A camera head works in the rain, and its motor housings are opened for service. This seal lies between a housing and its back cover.

- Groove in the cover: 3 mm wide, 1.2 mm deep. Its middle line runs at 64 mm radius about the shaft axis, then straight back to a square end 103 mm from the axis, with 5 mm corners.
- The housing opposite is flat anodised aluminium.
- The cover closes metal to metal with only three M3 screws, so the seal must need little force.
- It must stand sun, water and repeated opening.
- Yearly need: 75.

With metal touching metal, the groove's depth fixes the squeeze and the sheet's thickness is what I can choose. 1.5 mm in a 1.2 mm groove is squeezed by 0.3 mm, or 20%.

Rubber changes shape but hardly changes volume, so it needs somewhere to go. A band 2 mm wide has a section of 3.0 mm² in a groove of 3.6 mm², which fills it to 83%. A band as wide as the groove would overfill it and hold the cover off its seat.

EPDM stands sun and water. The band is laser-cut in one piece from flat sheet, so it has no joint that could leak, and 75 a year need no mould. It follows the groove's middle line and leaves 0.5 mm free on each side.

CAD program (build123d, mm):

```python
"""Gasket."""

from build123d import *

ADD = Mode.ADD
CUT = Mode.SUBTRACT
UP = (0, 0, 1)
COVER_R, COVER_TAIL, COVER_CORNER = 67, 106, 8
GASKET_R = 64
GASKET_W = 2
GASKET_T = 1.5


def d_shape(r, tail, corner=0):
    """Round about the shaft axis, with its square end toward -x."""
    with BuildSketch() as sketch:
        with BuildLine():
            Polyline((0, r), (-tail, r), (-tail, -r), (0, -r))
            ThreePointArc((0, -r), (r, 0), (0, r))
        make_face()
        if corner:
            fillet(sketch.vertices().group_by(Axis.X)[0], corner)
    return sketch.sketch


def prism(sketch, low, high, mode=ADD, along="z"):
    """Extrudes a sketch of (x, y) along z, of (x, z) along y, or of (y, z) along x."""
    plane, way = {"z": (Plane.XY.offset(low), UP), "y": (Plane.XZ.offset(-low), (0, 1, 0)), "x": (Plane.YZ.offset(low), (1, 0, 0))}[along]
    extrude(plane * sketch, amount=high - low, dir=way, mode=mode)


def gasket_band(width):
    with BuildSketch() as sketch:
        for side, mode in ((width / 2, ADD), (-width / 2, CUT)):
            add(d_shape(GASKET_R + side, COVER_TAIL - COVER_R + GASKET_R + side, COVER_CORNER - COVER_R + GASKET_R + side), mode=mode)
    return sketch.sketch


band = gasket_band(GASKET_W)

with BuildPart() as part:
    prism(band, 0, GASKET_T)

result = part.part
```
